- Ties the floor of a drone's battery bay to a sloping landing leg.
- Datum: the floor's top face at its 4.5 mm bolt hole, X outboard, Z up.
- An M4 bolt comes up through the 2.5 mm floor and takes a locknut, 7 mm across flats, on top of this part.
- The leg is a 20 mm tube, 21 degrees from upright, leaning inboard as it rises. Its axis crosses Z 0 at X 27.3. It must not be drilled.
- A cap closes round the leg's outboard side. It has two 3.4 mm holes for M3 screws, 15.5 mm either side of the leg's axis in Y.
- Load: 180 N up or down at the bolt, a quarter of the loaded bay at 3 g in a landing.
- Outdoors, with repeated shocks.
- 1,200 a year.

A flat floor and a leg at 21 degrees have to meet in one piece. I mill it from 6061, from four sides: first the half ring square to the leg, then the M3 threads from its split face, then, tilted 21 degrees, the seat with its bolt hole from below and the nut's face from above.

The half ring has a 20 mm bore and is 12 mm high. It stops 0.5 mm short of the leg's centre, so the cap's screws close on the tube before the two halves meet. Ears 6.5 mm deep hold the M3 threads. At about 1 kN a screw and a friction of 0.15, the two faces grip with 2 x 0.15 x 2 kN = 600 N, against 180.

A lug 12 mm wide reaches over the floor. It is cut level, 6 mm thick at the bolt, so that the locknut sits flat. The full height begins 4.5 mm from the bolt's axis, just clear of the nut's corners. At that step, 180 N x 4.5 mm on a 12 x 6 mm section gives 11 MPa.

The part in FreeCAD (millimetres):

```python
"""Floor collar.

The origin is on the leg's axis at the ring's mid-height, with Z up the leg: X 23.1, Z 11.1 from the brief's datum, which is FLOOR_SEAT here.
"""

import math
import FreeCAD as App
import Part
from FreeCAD import Vector

CLEAR = {2: 2.4, 3: 3.4, 4: 4.5, 5: 5.5, 6: 6.6}
TUB_Z = 448
CLAMP_GAP = 1
CLAMP_BOLT = 24.5
CLAMP_R = (95, 143)
BAY_Z = 305
FLOOR_EAR_X = 146
SPLAY = 21
LEG_D = 20
FOOT_D = 31
SKID_Z = FOOT_D / 2
LEG_TOP_X = (CLAMP_R[1] + CLAMP_BOLT) / math.sqrt(2)
LEAN, UPRIGHT = math.sin(math.radians(SPLAY)), math.cos(math.radians(SPLAY))
LEG_RUN = (TUB_Z - SKID_Z) / UPRIGHT
SKID_X = LEG_TOP_X + LEG_RUN * LEAN
LEG_COLLAR_D = 25
FLOOR_COLLAR_AT, FLOOR_COLLAR_H, FLOOR_LUG_T, FLOOR_LUG_STEP, PINCH_AT = 322, 12, 6, 4.5, 15.5
COLLAR_EAR = 7
COLLAR_REACH = PINCH_AT + 3.5
COLLAR_LUG = 31.5


def drilled(shape, at, along, d, depth):
    return shape.cut(Part.makeCylinder(d / 2, depth, at, along))


FLOOR_SEAT = App.Placement(Vector(0, 0, 0), App.Rotation(Vector(0, 1, 0), SPLAY)) * App.Placement(
    Vector(FLOOR_EAR_X - SKID_X + FLOOR_COLLAR_AT * LEAN, 0, BAY_Z - SKID_Z - FLOOR_COLLAR_AT * UPRIGHT), App.Rotation())


def half_collar(ear, side, height, lug=0):
    """One half of a ring round the leg, on that side in x, with an ear for a screw at each end."""
    base = Vector(0, 0, -height / 2)
    collar = Part.makeCylinder(LEG_COLLAR_D / 2, height, base)
    blocks = [Part.makeBox(2 * ear, 2 * COLLAR_REACH, height, base + Vector(-ear, -COLLAR_REACH, 0))]
    if lug:
        blocks.append(Part.makeBox(2 * lug, 12, height, base + Vector(-lug, -6, 0)))
    collar = collar.multiFuse(blocks).removeSplitter()
    corners = []
    for e in collar.Edges:
        c = e.CenterOfMass
        upright = e.BoundBox.XLength < 0.01 and e.BoundBox.YLength < 0.01
        if upright and abs(math.hypot(c.x, c.y) - LEG_COLLAR_D / 2) < 0.01 and abs(c.y) > 1:
            corners.append(e)
    collar = collar.makeFillet(1.7, corners)
    collar = collar.cut(Part.makeCylinder(LEG_D / 2, height, base))
    return collar.common(Part.makeBox(50, 50, height, base + Vector(side * (CLAMP_GAP / 2 + 25) - 25, -25, 0)))


part = half_collar(COLLAR_EAR, -1, FLOOR_COLLAR_H, COLLAR_LUG)
for y in (-PINCH_AT, PINCH_AT):
    part = drilled(part, Vector(0, y, 0), Vector(-1, 0, 0), 3, LEG_D)
for tool in (
    Part.makeBox(60, 40, 20, Vector(-30, -20, -20)),
    Part.makeCylinder(CLEAR[4] / 2, 20),
    Part.makeBox(20, 40, 20, Vector(FLOOR_LUG_STEP - 20, -20, FLOOR_LUG_T)),
):
    part = part.cut(tool.transformed(FLOOR_SEAT.toMatrix()))

result = part.removeSplitter()
Part.show(result)
```
